This part roofs the left section of a fanless switchgear lineup, where feeder cables leave upward. Datum: section's middle (x), door faces (y); mm.

- It rests on frames within x ±279.4, y 31 to 2055. M6 screws pass at x ±235, y 985 and 2000, and x ±150, y 72.
- Conduits, 60.3 outside, with 76 mm nuts: x -139.4 and -29.4 at y 1435, 1580 and 1725; x 75.6, y 1580; x -229.4, y 1925. Each feeder conduit holds all three phases.
- A vent box with its own grille covers x ±278, y 203 to 762. An open-sided lid covers x ±265, y 985 to 1159. Warm air leaves under both.
- A lifting lug comes through at x -276.4 to -268.4, y 92 to 187, and an M20 eye bolt at x -256.4, y 1850.
- A hoist rail on top takes an M6 screw at x 0, y 790.
- IP20. 200 a year.

Nearly everything here is a hole in a flat sheet, and 200 a year would not pay for a die. So it is 3 mm S235, laser cut, 557.8 x 2024 mm. That leaves 1 mm between neighbouring roofs.

- **Under the vent box:** one opening of 440 x 459 mm. Keeping fingers out is the job of the box's own grille, so the roof need not restrict the air again.
- **Under the lid:** its sides are open, so the roof itself must be finger-safe. It has 22 slots of 100 x 10 mm, narrower than the 12 mm test finger of IP20.
- **Conduits:** eight holes of 61.5 mm, 1.2 mm over the pipe. A feeder's three phases share a hole, so their fields largely cancel and the steel round it stays cool.
- **Lifting points:** a notch clears the lug by 1 mm, and a 22 mm hole passes the eye bolt. The lifting load therefore bypasses the roof.
- **Hoist rail:** its M6 thread is cut in the sheet and needs no nut inside.

CAD program (CadQuery, mm):

```python
"""Conduit roof plate."""

import cadquery as cq

SECTION_W = 558.8
HALF_W = SECTION_W / 2
FRONT_Y = 31
REAR_Y = 2055
FRAME_T = 3
INNER_W = SECTION_W - 2 * FRAME_T
TAP_6 = 6
CLEAR_6 = 7
TIE_Y = (72, 985, 2000)
TIE_SCREW_X, RAIL_SCREW_X = 235, 150
EYE_Y = 1850
EYE_THREAD = 20
EYE_BLOCK = 40
VENT_Y0 = 203
VENT_Y1 = 762
LID_Y = 1072
LID_D = 175
VENT_SLOT, VENT_SLOT_PITCH = 10, 20  # too narrow for a finger, IP20
REAR_RAIL_SCREW_Y = 790
LUG_Y = 92
LUG_L = 95
LUG_T = 8
CONDUIT_D = 60.3
CONDUIT_X, CONDUIT_Y = (140, 250, 355), (1435, 1580, 1725)
CONDUITS = [(x, y) for x in CONDUIT_X[:2] for y in CONDUIT_Y] + [(CONDUIT_X[2], CONDUIT_Y[1])]
NIPPLE = (50, 1925)


def pane(w, h, x, y, radius):
    return cq.Workplane("XY").box(w, h, 4 * FRAME_T).edges("|Z").fillet(radius).translate((x, y, 0))


ROOF_SCREWS = [(s * TIE_SCREW_X, y) for s in (-1, 1) for y in TIE_Y[1:]]
conduits = CONDUITS + [NIPPLE]
end = -1

window = pane(440, VENT_Y1 - VENT_Y0 - 100, 0, (VENT_Y0 + VENT_Y1) / 2, 10)
lug_notch = pane(2 * (FRAME_T + LUG_T + 1), LUG_L + 2, end * HALF_W, LUG_Y + LUG_L / 2, 1)

result = (
    cq.Workplane("XY")
    .box(SECTION_W - 1, REAR_Y - FRONT_Y, FRAME_T)
    .translate((0, (FRONT_Y + REAR_Y) / 2, FRAME_T / 2))
    .cut(window)
    .cut(lug_notch)
    .faces(">Z")
    .workplane(origin=(0, 0, FRAME_T))
    .pushPoints(ROOF_SCREWS + [(s * RAIL_SCREW_X, TIE_Y[0]) for s in (-1, 1)])
    .hole(CLEAR_6)
    .pushPoints([(0, REAR_RAIL_SCREW_Y)])
    .hole(TAP_6)
    .pushPoints([(x - HALF_W, y) for x, y in conduits])
    .hole(CONDUIT_D + 1.2)
    .pushPoints([(end * (INNER_W - EYE_BLOCK) / 2, EYE_Y)])
    .hole(EYE_THREAD + 2)
    .pushPoints([((i - 10.5) * VENT_SLOT_PITCH, LID_Y) for i in range(22)])
    .slot2D(LID_D - 75, VENT_SLOT, 90)
    .cutThruAll()
)
```
